Needed at 100,000 a year, this pivot joins the two upper links of a circuit breaker's toggle to the cradle between them, and the links must stay on it for life yet swing freely on the cradle. The cradle is 2.0 mm thick with a 3.9 mm hole; each link is 1.2 mm thick with a 3.1 mm hole, its inner face 1.15 mm from the centre plane, and the main springs' coils sweep past the pivot 3.95 mm from that plane. It carries about 400 N with the contacts closed and at most an estimated 775 N for an instant in a fault, greased, indoors from −5 °C.

If the links were riveted straight against the cradle, closing the rivet would clamp the joint. So the rivet has a shoulder 3.8 mm across and 2.3 mm long. The links close against its ends and the 2.0 mm cradle keeps 0.3 mm of side play.

A 3.0 mm tenon at each end passes through its link and is upset to a head 4.4 mm across and 0.8 mm high. The heads end 3.15 mm from the centre plane, which leaves 0.8 mm to the passing springs.

Two tenons share the load: 775 / (2 x 7.07) = 55 MPa in shear. The shoulder bears on the cradle with 775 / (3.8 x 2) = 102 MPa. Both are modest, so I can use soft C10C, which upsets without cracking. Cold heading forms the stepped blank without cutting, which suits 100,000 a year. It is zinc plated.

The part in build123d (millimetres):

```python
"""Upper rivet. Its shoulder keeps the links off the cradle."""

from build123d import *

LINK_T = 1.2
TENON_D = 3
UPPER_X = 1.75
HIP_D = 3.8


def outline(corners, radius=0):
    """A polygon; a corner's third number is its own radius."""
    with BuildSketch(mode=Mode.PRIVATE) as sketch:
        points = [c[:2] for c in corners]
        area = sum(a[0] * b[1] - a[1] * b[0] for a, b in zip(points, points[1:] + points[:1]))
        Polygon(*(points if area > 0 else points[::-1]), align=None)
        for x, y, r, *_ in [(*c, radius) for c in corners]:
            if r:
                fillet(sketch.vertices().sort_by_distance((x, y, 0))[0], r)
    return sketch.sketch


def round_piece(profile):
    """A piece about z, from (diameter, z) points."""
    with BuildPart() as piece:
        with BuildSketch(Plane.XZ):
            add(outline([(0, profile[0][1]), *[(d / 2, z) for d, z in profile], (0, profile[-1][1])]))
        revolve(axis=Axis.Z)
    return piece.part


def double_ended(half):
    return round_piece([(d, -z) for d, z in reversed(half)] + half)


def riveted_end(start, staked, head_d=4.4, head=0.8, d=TENON_D):
    """The end of a tenon from the sheet's far face on: its head, or the stock for it."""
    if staked:
        return [(d, start), (head_d, start), (head_d, start + head)]
    return [(d, start + head * (head_d / d) ** 2)]


staked = True

inner = UPPER_X - LINK_T / 2

result = double_ended([(HIP_D, inner), (TENON_D, inner), *riveted_end(inner + LINK_T, staked)])
```
